Two swivelling M23 connectors stand on this lid, which closes the wiring well of an IP65 servo motor and must itself be earthed through the housing. Below it is a flat, bare deck 83 x 52 mm with a 74 x 43 mm opening, an O-ring in a groove round that opening, and M3 threads at ±37.7 along and ±23 mm across from the centre. Above it, no more than 12 mm over the deck, sit two connector bases 25.6 mm square and 3 mm thick, centred at (-19, -13.8) and (19, 13.8) mm, each with four M2.5 x 8 screws 19.8 mm apart and a 14 mm passage for its leads; fitters pull and twist the plugs by hand, and 5,000 lids are needed a year.

The lid is a hollow die casting in A380: a 4 mm rim for the M3 screws and a raised middle 10.4 mm high with a 2.4 mm wall. The middle is cut back round the screws, so a driver reaches them. Under each connector a pad runs out to the edge, because the bases reach 26.6 mm from the centre line and the lid ends at 27 mm.

A 2.4 mm wall is too thin for the M2.5 threads, so four bosses hang down inside for the inner screws. The outer four go into the pads, which are solid beyond the hollow. Both give the screws 5 mm of thread, twice their diameter. The holes stay blind, so no water follows a thread into the well.

The seat is milled and left bare. It lies metal to metal on the deck, which earths the lid and fixes the O-ring's squeeze. Four short tongues find the opening with 0.2 mm of play.

The model, in build123d:

```python
"""Lid."""

import math
from functools import cache
from build123d import *

STOCK = 0.5  # on the machined faces of die castings
ROOT_R = 0.8
TAP_DRILL = {2.5: 2.05, 3: 2.5, 4: 3.3, 5: 4.2}
CLEAR = {2.5: 2.9, 3: 3.4, 4: 4.5}
POINT = 140  # drill point
WELL_L = 74
WELL_W = 43
WELL_R = 9.5
LID_L, LID_W, LID_R, RIM_T, LID_H, LEDGE, SCALLOP = 83, 54, 3.5, 4, 10.4, 3, 5.4
LID_SCREWS = [(i * 37.7, j * 23) for i in (1, -1) for j in (i, -i)]
LID_WALL, LID_HOLE, LID_BOSS_D, LID_BOSS_END, LID_THREAD, LID_DRILL = 2.4, 14, 5.6, 1.5, 5.8, 7.2
LID_PLAY = 0.2  # of its tongues in the well; its milled seat lies bare on the deck, which earths it and sets the O-ring's squeeze
TOWER_X, TOWER_Y = 19, 13.8
TOWERS = [(-TOWER_X, -TOWER_Y), (TOWER_X, TOWER_Y)]  # feedback, power
BASE_W = 25.6
BASE_PITCH = 19.8
BASE_SCREWS = [(i * BASE_PITCH / 2, j * BASE_PITCH / 2) for i in (1, -1) for j in (i, -i)]
TOP = (Align.CENTER, Align.CENTER, Align.MAX)


def tan(degrees):
    return math.tan(math.radians(degrees))


def half_section(points, plane=Plane.XZ):
    """A closed outline through (radius, z) or (radius, z, corner radius)."""
    with BuildSketch(plane) as outline:
        with BuildLine():
            Polyline(*[p[:2] for p in points], close=True)
        make_face()
        for p in points:
            if len(p) > 2:
                fillet(outline.vertices().sort_by_distance(p[:2])[0], p[2])
    return outline.sketch


@cache
def blind_hole(d, depth, thread=0, thread_depth=0):
    """What a drill, and a tap after it, take out below z = 0."""
    mouth = [(thread / 2, 0), (thread / 2, -thread_depth), (d / 2, -thread_depth)] if thread else [(d / 2, 0)]
    with BuildPart() as hole:
        revolve(half_section([(0, 0), *mouth, (d / 2, -depth), (0, -depth - d / 2 / tan(POINT / 2))]), Axis.Z)
    return hole.part


def tapped_hole(d, thread_depth, drill_depth):
    return blind_hole(TAP_DRILL[d], drill_depth, d, thread_depth)


def crown_outline(inset, pads):
    """The lid's raised middle, scalloped round the screws."""
    x, y = LID_SCREWS[0]
    with BuildSketch() as outline:
        Rectangle(LID_L - 2 * (LEDGE + inset), LID_W - 2 * (LEDGE + inset))
        if pads:
            with Locations(*[(1.03 * u, v) for u, v in TOWERS]):
                Rectangle(BASE_W + 2, LID_W - 2 * TOWER_Y)
        with GridLocations(2 * (x + 5), 2 * (y + 5), 2, 2):
            RectangleRounded(2 * (SCALLOP + inset + 5), 2 * (SCALLOP + inset + 5), 3.5 + inset, mode=Mode.SUBTRACT)
    return outline.sketch


LID_TAPS = [(x + u, y + v) for x, y in TOWERS for u, v in BASE_SCREWS]


@cache
def lid_casting():
    ceiling, r, seat = LID_H - LID_WALL, LID_BOSS_D / 2, Plane.XY.offset(-STOCK)
    with BuildPart() as boss:
        revolve(half_section([(0, LID_BOSS_END), (r - 0.3, LID_BOSS_END), (r, ceiling, ROOT_R), (r + 1, ceiling), (r + 1, LID_H), (0, LID_H)]), Axis.Z)
    with BuildPart() as hollow:
        extrude(seat * crown_outline(LID_WALL, False), ceiling + STOCK, taper=3)
        fillet(hollow.faces().sort_by(Axis.Z)[-1].edges(), ROOT_R)
        with Locations(*LID_TAPS):
            add(boss.part, mode=Mode.SUBTRACT)
    with BuildPart() as casting:
        with BuildSketch(seat):
            RectangleRounded(LID_L, LID_W, LID_R)
        extrude(amount=RIM_T + STOCK, taper=2)
        extrude(seat * crown_outline(0, True), LID_H + STOCK, taper=2)
        fillet(casting.faces().sort_by(Axis.Z)[-1].edges(), 0.4)
        add(hollow.part, mode=Mode.SUBTRACT)
        # Four tongues find the well
        for reach, turn in ((WELL_L / 2, 0), (WELL_L / 2, 180), (WELL_W / 2, 90), (WELL_W / 2, 270)):
            with BuildSketch(Plane.XY.rotated((0, 0, turn)).offset(LID_H - 1)):
                with Locations((reach - 1.3, 0)):
                    Rectangle(3.6, 7)
            extrude(amount=1 - LID_H - STOCK, taper=2)
            with BuildSketch(seat.rotated((0, 0, turn))):
                with Locations((reach - LID_PLAY - 1.1, 0)):
                    Rectangle(2.2, 6)
            extrude(amount=-2.1, taper=10)
        with Locations(*[(*at, LID_H) for at in TOWERS]):
            Cone(LID_HOLE / 2 + 0.2, LID_HOLE / 2, LID_WALL + 2 * ROOT_R, align=TOP, mode=Mode.SUBTRACT)
    return casting.part


LID_SPIGOT = (WELL_L - 2 * LID_PLAY, WELL_W - 2 * LID_PLAY, WELL_R - LID_PLAY)

with BuildPart() as lid:
    add(lid_casting())
    with BuildSketch():
        Rectangle(LID_L + 2, LID_W + 2)
        RectangleRounded(*LID_SPIGOT, mode=Mode.SUBTRACT)
    extrude(amount=-2 * STOCK, mode=Mode.SUBTRACT)
    with Locations(*LID_SCREWS):
        Hole(CLEAR[3] / 2)
    with Locations(*[(*at, LID_H) for at in LID_TAPS]):
        add(tapped_hole(2.5, LID_THREAD, LID_DRILL), mode=Mode.SUBTRACT)

result = lid.part
```
